Under a tiny racing quadcopter, this part holds a lithium cell of 11 x 6.5 mm section, about 60 mm long and 8 g, which lies lengthwise along y, wide side level, and is changed by hand without tools. With the datum at the centre of the frame's flat underside, four 2.5 mm steel sleeves stand out 0.5 mm at (±18, 0) and (0, ±18) mm; an M2 screw comes down through each, ends 2 mm below the underside, must find its thread in this part and must never touch the cell. Four motor plugs, each within 3.2 mm of (±11.6, ±4.3), must stay free to be pulled from below. The cell pulls down with 0.5 N at full thrust, crashes are frequent, and 200 holders are made a year.

The cell must slide in by hand yet stay put, so the holder is elastic: TPU, with two loops of 10.4 x 6.5 mm that stretch round the 11 mm cell. Their mouths flare by 0.5 mm at both ends to lead it in.

Upright loops would need side cores. These are moulded flat, in line with 1 mm thick straps, and fold down 90 degrees in use, so a two-plate tool is enough, with 1 degree of draft on the outsides of loops and bosses. Bent over some 5.7 mm of free strap, the surface stretches about 14%, which TPU bears.

TPU holds a small thread poorly, so a brass M2 insert is moulded into each of four bosses, and the screw engages 1.5 mm of it. Above the insert, a 2.4 mm lip grips the 2.5 mm sleeve and locates the holder. Below it, 0.9 mm of closed floor keeps the screw from the cell.

CAD program (build123d, mm):

```python
"""Battery holder. Its flat top is the parting face."""

from math import radians, sqrt, tan
from build123d import *

STACK_SQUARE = 25.5  # whoop board pattern, turned 45 degrees
STACK_R = STACK_SQUARE / sqrt(2)
STACK = [(0, -STACK_R), (STACK_R, 0), (0, STACK_R), (-STACK_R, 0)]
ROTORS = [("front left", 1, -1, 1, 51, "black"), ("rear left", 1, 1, -1, 18, "red"),
          ("rear right", -1, 1, 1, 55, "red"), ("front right", -1, -1, -1, 53, "red")]
SLEEVE_PILOT = 0.5  # it stands out so far under the plate, and locates the holder
INSERT_D, INSERT_L = 3, 2  # M2 x 2, knurled
ENTRY = 0.3  # lead-in of the holes that take a sleeve
LOOP_IN, LOOP_WALL, LOOP_H, LOOP_AT = (10.4, 6.5), 1.2, 3, 26.6  # 1S stick cell, 11 x 6.5
LOOP_CORNER, STRAP_CORNER = 0.4, 0.9
LOOP_MOUTH, MOUTH_ANGLE = 0.5, 30  # both mouths lead the cell in
DRAFT = 1
RAIL_AT, RAIL_W, RAIL_T = 5.3, 1.6, 1
TIE_AT = 15.6
BOSS_D, BOSS_H, BOSS_EDGE = 4.6, 3.4, 0.8
BOSS_MOUTH = 2.4  # a lip over the insert, tight on the sleeve; under the insert the boss is closed
HANGING = (Align.CENTER, Align.CENTER, Align.MAX)


def rounded(corners):
    """A face through corners (x, y, radius)."""
    outline = Face(Wire.make_polygon([(x, y) for x, y, _ in corners]))
    for x, y, r in corners:
        if r:
            outline = outline.fillet_2d(r, [outline.vertices().sort_by_distance((x, y, 0))[0]])
    return outline if outline.normal_at().Z > 0 else -outline


def corners_of(sketch):
    """The vertices at which a sketch's outlines have a kink."""
    ends = [(edge @ t, edge % t) for edge in sketch.edges() for t in (0, 1)]
    meeting = [(v, [heading for at, heading in ends if (at - Vector(v)).length < 0.001]) for v in sketch.vertices()]
    return [v for v, (a, b) in meeting if a.cross(b).length > 0.01]


QUARTERS = [(sx, sy) for _, sx, sy, *_ in ROTORS]

outside = [size + 2 * LOOP_WALL for size in LOOP_IN]
loops, mouth = [(0, LOOP_AT), (0, -LOOP_AT)], LOOP_MOUTH / tan(radians(MOUTH_ANGLE))
with BuildPart() as holder:
    with BuildSketch() as thick:
        with Locations(*loops):
            RectangleRounded(*outside, LOOP_WALL + 0.2)
    extrude(amount=-LOOP_H, taper=DRAFT)
    with BuildSketch() as bosses:
        with Locations(*STACK):
            Circle(BOSS_D / 2)
    extrude(amount=-BOSS_H, taper=DRAFT)
    fillet(holder.edges().group_by(Axis.Z)[0], BOSS_EDGE)
    with BuildSketch() as straps:
        add([thick.sketch, bosses.sketch])
        with Locations((RAIL_AT, 0), (-RAIL_AT, 0)):
            Rectangle(RAIL_W, 2 * LOOP_AT)
        Rectangle(2 * STACK_R, RAIL_W)
        for sx, sy in QUARTERS:
            add(rounded([(sx * x, sy * (y + k * RAIL_W / 2), 0) for x, y, k in
                         ((0, STACK_R, 1), (RAIL_AT, TIE_AT, 1), (RAIL_AT, TIE_AT, -1), (0, STACK_R, -1))]))
        fillet(corners_of(straps), STRAP_CORNER)
    extrude(amount=-RAIL_T)

    # the loops' openings, flared at both mouths
    for x, y in loops:
        for z, flare in ((0, LOOP_MOUTH), (-mouth, 0), (mouth - LOOP_H, 0), (-LOOP_H, LOOP_MOUTH)):
            with BuildSketch(Plane.XY.offset(z)):
                with Locations((x, y)):
                    RectangleRounded(LOOP_IN[0] + 2 * flare, LOOP_IN[1] + 2 * flare, LOOP_CORNER + flare)
        loft(ruled=True, mode=Mode.SUBTRACT)

    with Locations(*STACK):
        CounterSinkHole(BOSS_MOUTH / 2, BOSS_MOUTH / 2 + ENTRY, SLEEVE_PILOT, counter_sink_angle=90)
    with Locations(*[(x, y, -SLEEVE_PILOT) for x, y in STACK]):
        Cylinder(INSERT_D / 2, INSERT_L, align=HANGING, mode=Mode.SUBTRACT)

result = holder.part
```
